Design the plate that joins a robot's neck gear to the yoke of its head. Datum: the pan axis, and the gear wheel's top face.

- Below: the wheel, 82 mm across. A 40 mm spigot stands up 3.8 mm through its middle. Four M4 screws at (±8, ±31.5) mm go down through plate and wheel.
- Above: two upright cheeks, each foot 8 x 60 mm, with inner faces at x = ±22. Each has two M4 threads from below, at x = ±26, y = ±17.
- Stops: two fixed 8 mm pins at 52 mm radius, 102° to either side of +y, ending 4 mm below the datum. The head needs 90° each way. The plate must carry a matching pin.
- The driving pinion ends 0.5 mm below the datum.

A push on the head puts 30 N m across the plate; the drive peaks at 4 N m. Sixty a year.

All of this lies in one plane, so a flat plate does it: 4.76 mm 6061-T6, laser cut, with the small holes finished in a jig.

The disc has a radius of 42 mm, about what the corners of the cheeks' feet need. A rounded tongue reaches out to 64 mm and holds an 8 mm stop pin, pressed in at 52 mm radius. Two 8 mm pins meet 8.8° before their centres would, so the head stops at 93°, just outside its range. At 4 N m the pin takes only 77 N.

The cheeks' screws come from below, where the wheel lies flat against the plate. Their holes are countersunk to 9.2 mm, so the heads sink in. Outside the wheel only the pin stands below the plate, and the pinion keeps its 0.5 mm.

The 40.3 mm bore drops over the spigot, which centres the yoke.

The part in CadQuery (millimetres):

```python
"""Turntable."""

import cadquery as cq

PLATE = 4.76
PIN_GRIP = 0.03
CLEAR = {3: 3.4, 4: 4.5, 5: 5.5, 6: 6.6, 8: 8.4, 10: 10.5}  # screw: its clearance hole
SIDES = (1, -1)  # the robot's left, then its right
SINK_M4 = 9.2
B6808 = (40, 52, 7, 47.4)
GEAR_SCREWS = (16, 63)
TURNTABLE_R = 42
PAN_STOP_R = 52
PAN_PIN = (8, 20)
CHEEK_X = 22
CHEEK_T = 8
CHEEK_SCREWS = 34


def grid(w, h, x=0, y=0):
    return [(x + i * w / 2, y + j * h / 2) for j in SIDES for i in SIDES]


CHEEK_SCREWS_AT = grid(2 * CHEEK_X + CHEEK_T, CHEEK_SCREWS)


def make_turntable_blank():
    stop = cq.Workplane("XY").center(0, PAN_STOP_R - 10).slot2D(20 + 24, 24, 90).extrude(PLATE)
    table = cq.Workplane("XY").circle(TURNTABLE_R).extrude(PLATE).union(stop)
    for d, points in ((B6808[0] + 0.3, [(0, 0)]), (CLEAR[4], grid(*GEAR_SCREWS)), (PAN_PIN[0] - PIN_GRIP, [(0, PAN_STOP_R)])):
        table = table.faces(">Z").workplane(origin=(0, 0, 0)).pushPoints(points).hole(d)
    return table


table = (
    make_turntable_blank()
    .faces("<Z")
    .workplane(origin=(0, 0, 0))
    .pushPoints(CHEEK_SCREWS_AT)
    .cskHole(CLEAR[4], SINK_M4, 90)
)

result = table
```
